- Connects a small vertical actuator to the sliding foot carriage of a wheelchair.
- All sizes are from the actuator pin's axis, which runs sideways.
- In front: a flat aluminium panel, 12 mm thick, with its rear face 25 mm ahead of the axis. It can be drilled and is reached from the front.
- Above: the actuator's rod end, 24 mm wide and round to 12 mm radius, for a 10 mm pin. Its 8.6 mm slot ends 19 mm above the axis.
- Main load: 1,800 N upward on the part, while the user stands on the carriage. Downward force is limited to 500 N.
- Wet, gritty surroundings near the floor.
- One per chair, 100 chairs a year.

Steel cannot be welded to the aluminium panel, so the lug is a T that screws on: a base 48 mm wide and 8 mm thick, and an 8 mm web that fits the rod end's slot. At 100 a year it is milled from one block of S355. That gives a square base and a 6.5 mm radius at the web's root without weld distortion. It is zinc-plated.

The base ends 17 mm from the axis, so the 12 mm rod end turns 5 mm clear of its flat. The 6.5 mm root radius is too large, though: it ends 10.5 mm from the axis, 1.5 mm inside the rod end's circle, and leaves the slot's inner edges 0.12 mm there instead of 0.3 mm a side. Before the lug is made, that radius must come down to 5 mm, which ends at the circle. The web stops 12 mm above the axis, short of the slot's end.

Two M6 threads, 34 mm apart, lie 8 mm below the axis. The upward pull tips the lug about its top edge, 20 mm above them: 1,800 × 25 / 20 = 2,250 N, shared by two screws. With the screws higher, that lever would be shorter and their load greater.

The part in build123d (millimetres):

```python
"""Foot lug. About its eye, with x rearward and z up; its base lies on the aluminium panel's rear face."""

import math
from build123d import *

SIDES = (-1, 1)  # left, right


def minus(a, b):
    return a[0] - b[0], a[1] - b[1]


LUG_T = 8
EYE_D = 10
BAR_T = 12
LEG_BAR = (281, 518)
LEG_BAR_T = 16
CALF = (LEG_BAR[0] - LEG_BAR_T / 2, 417)
CALF_REAR = CALF[0] + BAR_T
GUIDE_X = 310
FOOT_LUG_W, FOOT_LUG_ENDS, FOOT_LUG_SCREWS = 48, (-18, 12), [(s * 17, -8) for s in SIDES]  # (y, z) from its eye


def rounded(corners, about=(0, 0), inset=0):
    """A face from corners (x, y) or (x, y, radius), measured from about. An inset shrinks an anticlockwise outline."""
    points, ends = [Vector(*minus(c, about)) for c in corners], []
    for k, p in enumerate(points):
        come, go = (p - points[k - 1]).normalized(), (points[(k + 1) % len(points)] - p).normalized()
        turn = math.atan2(come.cross(go).Z, come.dot(go))
        inward = Vector(0, 0, 1).cross(come + go).normalized()
        p = p + inward * inset / math.cos(turn / 2)
        r = corners[k][2] - inset * math.copysign(1, turn) if len(corners[k]) > 2 else 0
        reach = r * abs(math.tan(turn / 2))
        ends.append((p - come * reach, p + inward * math.copysign(r / math.cos(turn / 2) - r, turn), p + go * reach))
    edges = [Edge.make_three_point_arc(*e) for e in ends if (e[0] - e[2]).length > 1e-6]
    edges += [Edge.make_line(ends[k - 1][2], e[0]) for k, e in enumerate(ends) if (ends[k - 1][2] - e[0]).length > 1e-6]
    face = Face(Wire(edges))
    return face if face.normal_at().Z > 0 else -face


def bore(d, points, plane=Plane.XY):
    """Through holes in the piece that is being built."""
    for p in points:
        add(Solid.make_cylinder(d / 2, 2000, Plane(plane.from_local_coords((*p[:2], -1000)), z_dir=plane.z_dir)), mode=Mode.SUBTRACT)


base, (low, high) = CALF_REAR - GUIDE_X, FOOT_LUG_ENDS
half = [(base, FOOT_LUG_W / 2, 1), (base + LUG_T, FOOT_LUG_W / 2, 1), (base + LUG_T, LUG_T / 2, 6.5), (12, LUG_T / 2, 1)]
with BuildPart() as lug:
    extrude(Pos(0, 0, low) * rounded([*half, *((x, -y, r) for x, y, r in half[::-1])]), high - low)
    bore(EYE_D, [(0, 0)], Plane.XZ)
    bore(6, FOOT_LUG_SCREWS, Plane.YZ)  # M6

result = lug.part
```
